The leading edge of a drone's left outer wing is a 1 mm plastic skin. Over a short length it needs protection against knocks during launch, landing and handling.

- Length to cover: x 577 to 669, measured from the panel's root.
- There the leading edge lies at y −56 to −53 from the spar axis, and the chord shrinks from 186 to 176 mm. The aerofoil is four-digit, 14% thick, 2% cambered.
- The guard sits on the outside of the finished wing, which must not be drilled.
- It should disturb the airflow little.
- Weather: rain and full sun.
- 150 a year for this side.

Knocks come from ahead, so the material belongs at the nose. The guard is 3.5 mm thick there and thins to 1 mm at its edges, 18 mm back along the chord, above and below. The thin edges keep the step in the airflow small.

Its inside follows the tapering wing with a 0.2 mm gap, which the glue fills. Bonding spreads a blow over the whole contact area and needs no holes.

PA12 is tough and takes a dent without splintering. Sintering suits the double taper and 150 pieces a year, since a mould for a piece of about 10 g would cost more than the pieces. Paint shields it from the sun.

The part in build123d (millimetres):

```python
"""Left outer edge guard."""

import math
from collections import namedtuple
from functools import cache
from build123d import *

BOND = 0.1  # half the gap that the glue fills
Panel = namedtuple("Panel", "le_root chord_root le_tip chord_tip span thickness camber wall")
OUTER = Panel(-75, 250, -36, 120, 1169, 0.14, 0.02, 1)
GUARD_OUTER = (577, 669)
GUARD_THICK = 3.5
GUARD_DEPTH = 18


def smooth(points):
    return Edge.make_spline([Vector(p) for p in points], parameters=list(range(len(points))))


def closed(*curves):
    """A wire through smooth runs of points, with straight lines between them."""
    edges = []
    for curve, following in zip(curves, curves[1:] + curves[:1]):
        edges += [smooth(curve)] if len(curve) > 1 else []
        if math.dist(curve[-1], following[0]) > 1e-6:
            edges.append(Edge.make_line(curve[-1], following[0]))
    return Wire(edges)


def planform(panel, x):
    """Leading edge and chord at x."""
    share = x / panel.span
    return panel.le_root + (panel.le_tip - panel.le_root) * share, panel.chord_root + (panel.chord_tip - panel.chord_root) * share


def foil_point(panel, x, s, inset=0):
    """y and z of a four-digit aerofoil; s runs from -1 at the trailing edge below, round the nose, to 1 above."""
    nose, chord = planform(panel, x)

    def skin(s):
        t = s * s
        half = 5 * panel.thickness * chord * (0.2969 * abs(s) - 0.126 * t - 0.3516 * t**2 + 0.2843 * t**3 - 0.1036 * t**4) + panel.wall * t
        return complex(nose + chord * t, 6.75 * panel.camber * chord * t * (1 - t) ** 2 + math.copysign(half, s))

    along = skin(s + 1e-6) - skin(s - 1e-6)
    point = skin(s) - inset * 1j * along / abs(along)
    return point.real, point.imag


def guard_body(panel, xs):
    def section(x):
        reach = math.sqrt(GUARD_DEPTH / planform(panel, x)[1])
        line = lambda thick: [(x, *foil_point(panel, x, reach * k / 8, -2 * BOND - thick(k / 8))) for k in range(-8, 9)]
        return closed(line(lambda s: 1 + (GUARD_THICK - 1) * (1 - s * s)), line(lambda s: 0)[::-1])

    return Solid.make_loft([section(x) for x in xs], ruled=True)


@cache
def make_outer_guard():
    with BuildPart() as guard:
        add(guard_body(OUTER, GUARD_OUTER))
    return guard.part


result = make_outer_guard()
```
